- Carries an earth fault from a breaker's tank to its earthing contact: 25 kA for 3 s.
- The tank's lid rests on a cork gasket, cut 2.5 mm thick and squeezed to 2 mm, which insulates, so the current needs its own way through.
- Datum: the upper face of a steel lug inside the tank. The part stands on it.
- The lid's top lies 14.3 mm above the datum. An aluminium block rests there and must press on this part.
- An M10 screw with a conical washer clamps block, part and lug together along one axis.
- The lid's hole round the part is 26 mm.
- Indoors, up to 40 °C; the joint stays closed for years.
- 150 a year.

The fault current has to cross 14.3 mm from lug to block, inside a 26 mm hole and round an M10 screw. A thick copper ring uses that space best. It is turned from ETP copper, 25.4 mm outside and 11 mm inside, which leaves 412 mm².

At 25 kA that is 61 A/mm². Over 3 s, with no heat escaping, 61² × 3 × 1.8·10⁻⁵/3.45·10⁻³ gives a rise of about 60 K, which copper and tin both stand.

The length of 14.3 mm brings the top level with the lid, so the screw squeezes lug, ring and block directly and the joint does not depend on the soft gasket. Where the cork has not yet given its 0.5 mm, the screw pulls block and lid down onto the ring: at 3 MPa, ample for a fifth of the cork's thickness, 100 mm of its 23 mm wide strip takes 3 × 100 × 23, about 7 kN. The screw gives about 20 kN with its conical washer pressed flat, which leaves 13 kN on the ring. A longer ring would hold the block off the lid. After the 0.5 mm chamfers, each end still has some 350 mm² of contact face.

The ring is tinned, because bare copper against aluminium or steel would corrode the joint over the years.

The model, in build123d:

```python
"""Earth pad."""

from build123d import *

T5 = 4.76
BAR25 = 25.4
GASKET_T = 2
CLEAR = {4: 4.5, 5: 5.5, 6: 6.6, 8: 9, 10: 11, 12: 13}  # holes for screws, ISO 273 medium, but fine for M12
TANK_Z = (160, 650)
LID_Z = TANK_Z[1] + GASKET_T
LID_TOP = LID_Z + T5
EARTH_LUG_Z = 642.5
CUT, FAR = Mode.SUBTRACT, 1200


def outline(points):
    """A face through corners (x, y), or (x, y, radius) where they are rounded."""
    if sum(a[0] * b[1] - b[0] * a[1] for a, b in zip(points, [*points[1:], points[0]])) < 0:
        points = points[::-1]
    face = Face(Wire.make_polygon([p[:2] for p in points]))
    for p in points:
        if len(p) > 2 and p[2]:
            face = face.fillet_2d(p[2], [face.vertices().sort_by_distance((p[0], p[1], 0))[0]])
    return face


def bosses(places, d, z0, z1, mode=Mode.ADD, plane=Plane.XY):
    with Locations(*[plane.location * Pos(x, y, (z0 + z1) / 2) for x, y in places]):
        Cylinder(d / 2, abs(z1 - z0), mode=mode)


def holes(places, d, z0=-FAR, z1=FAR, plane=Plane.XY):
    bosses(places, d, z0, z1, CUT, plane)


def bore(d, z0=-FAR, z1=FAR):
    holes([(0, 0)], d, z0, z1)


def turned(profile, mode=Mode.ADD):
    """Revolves corners (radius, z) about Z."""
    revolve(Plane.XZ * outline(profile), Axis.Z, mode=mode)


def stepped(z0, *steps, edge=0.5, root=0):
    """A shaft from z0 in steps (diameter, to z), chamfered at both ends. root rounds the foot of each shoulder."""
    profile = [(d / 2, z, root * (d < max(lower, upper))) for (lower, z), (upper, _) in zip(steps, steps[1:]) for d in (lower, upper)]
    r0, r1, z1 = steps[0][0] / 2, steps[-1][0] / 2, steps[-1][1]
    turned([(0, z0), (r0 - edge, z0), (r0, z0 + edge), *profile, (r1, z1 - edge), (r1 - edge, z1), (0, z1)])


def lead_in(d, *ends, edge=0.5):
    """Chamfers the mouths (z, way into the metal) of a bore."""
    for z, way in ends:
        turned([(0, z), (d / 2 + edge, z), (d / 2, z + way * edge), (0, z + way * edge)], CUT)


def chamfered_bore(d, z0, z1, edge=0.5):
    bore(d)
    lead_in(d, (z0, 1), (z1, -1), edge=edge)


outside = BAR25
inside = CLEAR[10]
length = LID_TOP - EARTH_LUG_Z
edge = 0.5

with BuildPart() as part:
    stepped(0, (outside, length), edge=edge)
    chamfered_bore(inside, 0, length, edge)

result = part.part
```
